At the inner end of a drone's left aileron, one fitting has to close the end, hold the hinge pin and take the servo's push.

Datum: hinge axis, at the aileron's inner end face.
- The aileron's section has a 6.5 mm nose radius about the axis and reaches 50 mm aft, where its edge lies 2.3 mm below the axis. Its skins are 0.8 mm thick and begin 4.1 mm outboard of the face.
- A 2 mm steel pin, 16 mm long, sticks out 6 mm inboard and is bonded in.
- The pushrod's ball is screwed on with an M2 screw, 16 mm below the axis. Its centre is 6.2 mm outboard of the face, and the ball piece is 4.4 mm wide.
- The servo can push with 56 N, fore and aft.
- Travel is 20° each way. The fitting is outdoors and painted.

200 are needed annually.

Three jobs meet within a few millimetres, so I make them one piece in sintered PA12. Gluing a separate arm to a rib would put a joint in the control path.

A 4 mm plate has the aileron's full outline and closes its end. Behind it, a 10 mm spigot lies 0.88 mm under that outline and takes the skins with a thin glue line. The section is tilted 2.6°, which puts the trailing edge 2.3 mm below the axis. A 2.3 mm hole takes the pin 10 mm deep, through the plate and into the spigot.

The arm hangs from the same plate. It widens from the eye to about 11.5 mm where it leaves the plate, so 56 N bends it with only about 7 MPa. The ball's centre is 4.2 mm outboard of the arm's mid-thickness, so the push also twists the arm, with about 6 MPa of shear. Together they equal about 12 MPa of plain tension, a quarter of the 48 MPa or so that sintered PA12 bears. Its 3 mm hole takes an M2 brass insert, 3 mm long, because a thread in nylon would wear. The ball piece then lies flat against the arm, 2.2 mm from its own centre.

The model, in OpenSCAD:

```openscad
// Left aileron horn.

$fn = 96;

FLAP_WALL = 0.8;
BOND = 0.08;
SEAT_GAP = 0.15;  // epoxy each side of what is bonded into a cut or sintered seat
SPIGOT = 10;
HORN = 16;
HORN_T = 4;
HINGE_PIN = 2;
HINGE_PIN_L = 16;
HINGE_PIN_OUT = 6;

flap_chord = 50;  // behind the hinge line
flap_nose = 6.5;  // radius
hinge_z = 2.3;
flap_lean = -atan2(hinge_z, flap_chord);

eps = 0.01;

// Extrudes a section drawn in y and z out along x.
module along_x(length) {
    rotate([90, 0, 90])
        linear_extrude(height = length)
            children();
}

// A control surface's section about its hinge line, depth under the outside and stopped short of its edge.
module wedge(depth = 0, short = 0) {
    apex = flap_chord + 5;
    slope = asin(flap_nose / apex);
    nose = flap_nose - depth;
    tail = min(apex - depth / sin(slope) - short, flap_chord);
    edge = (apex - depth / sin(slope) - tail) * tan(slope);
    start = 90 - slope;
    sweep = 180 + 2 * slope;
    polygon(concat(
        [for (i = [0 : $fn]) let (a = start + sweep * i / $fn) nose * [cos(a), sin(a)]],
        [[tail, -edge], [tail, edge]]
    ));
}

module flap_filling() {
    wedge(FLAP_WALL + BOND, short = 5);
}

// Closes an end of a control surface and holds its hinge pin.
module flap_rib(thick) {
    difference() {
        union() {
            along_x(thick) wedge();
            along_x(thick + SPIGOT) flap_filling();
        }
        translate([-eps, 0, 0])
            rotate([0, 90, 0])
                cylinder(r = HINGE_PIN / 2 + SEAT_GAP, h = HINGE_PIN_L - HINGE_PIN_OUT + eps);
    }
}

module horn_rib() {
    rotate([flap_lean, 0, 0]) flap_rib(HORN_T);
    along_x(HORN_T)
        difference() {
            union() {
                polygon([
                    [-0.5, -3],
                    [-0.5, -HORN / 2 - 0.5],
                    [-3.2, -HORN + 1.4],
                    [3.2, -HORN - 1.4],
                    [13, -3]
                ]);
                translate([0, -HORN]) circle(r = 3.5);
            }
            translate([0, -HORN]) circle(r = 1.5);
        }
}

horn_rib();
```
